A vacuum gripper lifts light, often oily parts with a bellows cup that seals on the work and takes up height errors. Heights are measured down from the underside of the holder's flat support plate, on the plug's centre line.

- Plate: 15.5 mm across, at 0.
- Hollow M6 plug, entering from below: head 8.5 mm across, from 5 to 7.5 mm before tightening. It clamps the cup to the plate, and the joint must seal.
- Room: 22 mm across, 24 mm down.
- At -0.7 bar: hold 8.2 N, and resist 6.5 N sideways on dry work.
- Close by 7 mm for at most 2.5 N; accept 15° of lean.
- Seal on flat work and on domes from 50 mm radius.
- Mineral oil, -10 to +70 °C.
- The maker's presses do not reliably fill sections under 0.8 mm, except a short edge.
- 50,000 a year.

Oil rules out natural rubber, so the cup is nitrile, 30 Shore A, compression moulded over a one-piece ridged core.

Holding 8.2 N at 0.07 N/mm² needs a 12.2 mm circle. With 21 mm crests the narrowest roots are 13.4 mm inside, which gives 9.9 N. Three folds at 3.6 mm pitch close by about 5.6 mm, and the 35° shoulder gives the rest of the 7 mm. The wall of the folds is 0.8 mm, the least that these presses fill reliably there, because stiffness rises with its cube. The lowest root keeps that wall too, because the sealing face rounds into it at 1.35 mm; at 1.45 mm it would dip to 0.71 mm.

The sealing face slopes at 10°. Its rim lands first on flat work, and a 50 mm dome meets it on a 17.4 mm ring. The lip tapers to 0.25 mm, with only its last millimetre under 0.8 mm.

At the top, a 6 mm bore takes the plug, and a ledge 5 mm down carries its head inside a 10 mm pocket. The 15 mm collar seals against the plate.

Closing force sets the rubber and the size of the crests. With 20 mm crests, each of six flanks bends by 0.93 mm as a strip 2.3 mm wide and 52 mm round, held level at both edges. Being a closed ring, the strip cannot curl crosswise, which makes it a third stiffer. At 2.5 N/mm², the modulus of 50 Shore A, that takes 4/3 × 2.5 × 52 × 0.8³ × 0.93 / 2.3³, roughly 7 N against the 2.5 N allowed. Nitrile of 30 Shore A, about 1.1 N/mm², would still take 3 N. So the cup is made of that nitrile and its crests are 21 mm, which the room allows, over a 20 mm lip. Their flanks, 2.7 mm wide and 53 mm round, take 4/3 × 1.1 × 53 × 0.8³ × 0.93 / 2.7³, about 1.9 N; weigh it on the first mouldings.

Side force is the doubtful point, since the closed folds may roll over, and more easily in the softer rubber. It needs a test in that rubber, with the 21 mm crests.

The part in CadQuery (millimetres):

```python
"""Suction cup, in nitrile rubber of 30 Shore A. Heights here run up from the lip's rim at 0; the holder's plate lies on the collar at 21."""

from math import cos, radians, sin, tan
import cadquery as cq

HEIGHT = 21
COLLAR_D = 15
COLLAR_Z = 16.4
COLLAR_R = 0.3
BORE_D = 6  # for the hollow M6 x 1 plug of a size 4 cup holder, which seals by squeezing the collar against its support plate
NECK_D = 12
NECK_R = 1
SHOULDER_ANGLE = 35
CUP_D = 20  # across the lip
CREST_D = 21  # wider than the lip, for longer flanks that close under 2.5 N
FOLDS = 3
FOLD_PITCH = 3.6
CREST_BAND = 1
CREST_R = 0.3
FLANK_ANGLE = 20
ROOT_R = 0.3
LIP_EDGE = 0.25
LIP_ANGLE = 37  # the cone of its back
SEAL_ANGLE = 10  # the sealing face lands with its rim on flat work, and on a ring of 17.4 on a dome of R50
LIP_ROOT_R = 1.35  # rounds the sealing face into the lowest fold, and leaves the full wall there
WALL = 0.8
GROOVE_R = 0.2  # behind each crest
POCKET_D = 10  # room for a plug's head of 8.5 x 2.5
LEDGE_Z = 16  # the plug's head bears here
POCKET_R = 0.5
CUP_R = CUP_D / 2
CREST_ZS = [(k + 1) * FOLD_PITCH for k in range(FOLDS)]
ROOT_ZS = [z - FOLD_PITCH / 2 for z in CREST_ZS]


def slope(angle):
    return tan(radians(angle))


ROOT_APEX = CREST_D / 2 - (FOLD_PITCH - CREST_BAND) / 2 / slope(FLANK_ANGLE)
INNER_ROOT_APEX = ROOT_APEX - WALL / sin(radians(FLANK_ANGLE))
GROOVE_APEX = INNER_ROOT_APEX + FOLD_PITCH / 2 / slope(FLANK_ANGLE)


def shoulder_z(radius, depth=0):
    """Height of the shoulder's cone at a radius, or of a cone so deep under it."""
    return CREST_ZS[-1] + CREST_BAND / 2 + (CREST_D / 2 - radius) * slope(SHOULDER_ANGLE) - depth / cos(radians(SHOULDER_ANGLE))


NECK_Z = shoulder_z(NECK_D / 2)


def meet(a, angle_a, b, angle_b):
    """Where two cones cross, each given by a (radius, height) point and the angle at which it rises outward."""
    run = (b[1] - a[1] + (a[0] - b[0]) * slope(angle_b)) / (slope(angle_a) - slope(angle_b))
    return a[0] + run, a[1] + run * slope(angle_a)


def round_corners(sketch, points, radius):
    """Fillet the sketch's corners that lie at these (radius, height) points."""
    for point in points:
        sketch = sketch.reset().vertices(cq.selectors.NearestToPointSelector((*point, 0))).fillet(radius)
    return sketch.reset()


lip_rim, lip_top = (CUP_R, 0), (CUP_R, LIP_EDGE)

roots = [(ROOT_APEX, z) for z in ROOT_ZS]
roots[0] = meet(lip_top, -LIP_ANGLE, roots[0], FLANK_ANGLE)
bands = [[(CREST_D / 2, z - CREST_BAND / 2), (CREST_D / 2, z + CREST_BAND / 2)] for z in CREST_ZS]
folds = [point for root, band in zip(roots, bands) for point in (root, *band)]
neck_foot, neck_top = (NECK_D / 2, NECK_Z), (NECK_D / 2, COLLAR_Z)
collar_foot, collar_top = (COLLAR_D / 2, COLLAR_Z), (COLLAR_D / 2, HEIGHT)

pocket = [(POCKET_D / 2, shoulder_z(POCKET_D / 2, WALL)), (POCKET_D / 2, LEDGE_Z)]
inner_roots = [(INNER_ROOT_APEX, z) for z in ROOT_ZS]
inner_roots[0] = meet(lip_rim, -SEAL_ANGLE, inner_roots[0], FLANK_ANGLE)
grooves = [(GROOVE_APEX, z) for z in CREST_ZS]
grooves[-1] = meet(grooves[-1], FLANK_ANGLE, pocket[0], -SHOULDER_ANGLE)
inner_folds = [point for pair in zip(inner_roots, grooves) for point in pair]

# Lip, folds, shoulder, neck and collar
outside = cq.Sketch().polygon(
    [(0, 0), lip_rim, lip_top, *folds, neck_foot, neck_top, collar_foot, collar_top, (0, HEIGHT), (0, 0)]
)
outside = round_corners(outside, roots, ROOT_R)
outside = round_corners(outside, [point for band in bands for point in band], CREST_R)
outside = round_corners(outside, [neck_foot], NECK_R)
outside = round_corners(outside, [neck_top, collar_top], COLLAR_R)
cup = cq.Workplane("XZ").placeSketch(outside).revolve(360, (0, 0, 0), (0, 1, 0))

chamber = cq.Sketch().polygon([(0, 0), lip_rim, *inner_folds, *pocket, (0, LEDGE_Z), (0, 0)])
chamber = round_corners(chamber, inner_roots[:1], LIP_ROOT_R)
chamber = round_corners(chamber, inner_roots[1:], ROOT_R + WALL)
chamber = round_corners(chamber, grooves, GROOVE_R)
chamber = round_corners(chamber, pocket, POCKET_R)
cup = cup.cut(cq.Workplane("XZ").placeSketch(chamber).revolve(360, (0, 0, 0), (0, 1, 0)))

# Vacuum port
cup = cup.cut(cq.Workplane("XY").circle(BORE_D / 2).extrude(HEIGHT))

result = cup
```
